Requirements for a hinged finger that presses a vial's cap against two fixed-width supports opposite, and catches it from below so that the vial cannot fall when power fails. 3,000 a year.

Heights are from the plane just under the cap, distances from the gripper's axis, in mm.
- Cap radius 5.5, height 5.5; neck radius up to 4.3.
- Steel hinge pin, 2 across, at distance 6.8 and height 19.7, between cheeks 11.3 apart.
- A spring of 3.6 inside diameter presses down with 1.8 N at distance 11.8, height 22.
- To open, a plunger of 3 diameter on the axis moves down 0.8 from height 22.
- The next row's caps begin at distance 18, and must not be touched with the jaw open.
- The rack's surface is at height −7.
- The vial must hold against a 1 N pull. No lubrication.

Holding without power means that the spring closes the jaw and the plunger only opens it. Acetal moulds the lever, hub and finger in one piece and turns dry on the pin.

The finger is 4 mm wide and 2.5 mm thick. At its foot a toe reaches in to 3.9 mm from the axis. A flat pad above it, at 5.1 mm, meets the cap first and swings the finger out by about 0.4 mm. The toe then sits about 1.1 mm under the cap's edge, just clear of the neck. The spring's 5 mm lever gives 1.8 × 5 / 16.7 = 0.5 N at the pad.

Even if this toe took the whole 1 N, it would open the jaw with only 2.5 N mm, against 9 N mm from the spring.

Opened about 9°, the toe stands at 7.0 mm, clear of the cap. The finger's back reaches 11.5 mm, which leaves 6.5 mm to the next row.

The part in FreeCAD (millimetres):

```python
"""Single jaw. The gripper's axis is z, and the plane just under the cap is z = 125.5."""

import math
import FreeCAD as App
import Part
from FreeCAD import Vector

PIVOT_Y = 6.8
PIVOT_Z = 145.2
JAW_TOP = 147.5
JAW_HUB = 5.5
SPRING_Y = 11.8
FINGER_Z = 120
TOE_Z = 125.5
TOE_R = 3.9
FINGER_T = 2.5
SINGLE_Y = 5.7
PAD_TOP = 131.5
SINGLE_PAD = 5.1


def lean(height, draft):
    return abs(height) * math.tan(math.radians(draft))


def slab(points, x0, x1):
    """An outline in y, z from x0 to x1."""
    outline = Part.makePolygon([Vector(x0, y, z) for y, z in points + points[:1]])
    return Part.Face(outline).extrude(Vector(x1 - x0, 0, 0))


def boss(d, height, base, direction, draft=1):
    return Part.makeCone(d / 2, d / 2 - lean(height, draft), height, base, direction)


def jaw_head():
    """Hub, lever under the plunger, and tail under the spring, for a jaw at +y"""
    lever = slab([(0.8, JAW_TOP), (SPRING_Y + 2.3, JAW_TOP), (SPRING_Y + 2.3, JAW_TOP - 1.8), (PIVOT_Y, JAW_TOP - 2.6), (0.8, JAW_TOP - 1.6)], -1.5, 1.5)
    pivot = Vector(0, PIVOT_Y, PIVOT_Z)
    return lever.multiFuse([
        boss(4.4, JAW_HUB, pivot, Vector(1, 0, 0)),
        boss(4.4, JAW_HUB, pivot, Vector(-1, 0, 0)),
        boss(2.9, 1.5, Vector(0, SPRING_Y, JAW_TOP), Vector(0, 0, 1), 5),
    ]).removeSplitter()


def jaw_bore():
    return Part.makeCylinder(2.2 / 2, 2 * JAW_HUB, Vector(-JAW_HUB, PIVOT_Y, PIVOT_Z), Vector(1, 0, 0))


inner = SINGLE_Y
finger = [(inner, PIVOT_Z), (inner + FINGER_T, PIVOT_Z), (inner + FINGER_T, 124), (inner + 1.6, FINGER_Z), (inner, FINGER_Z), (TOE_R, TOE_Z - 2.7), (TOE_R, TOE_Z),
          (SINGLE_PAD, TOE_Z), (SINGLE_PAD + 0.1, PAD_TOP), (inner, PAD_TOP + 1.5)]
jaw = jaw_head().fuse(slab(finger, -2, 2)).removeSplitter()
jaw = jaw.cut(jaw_bore()).removeSplitter()

result = jaw
Part.show(result)
```
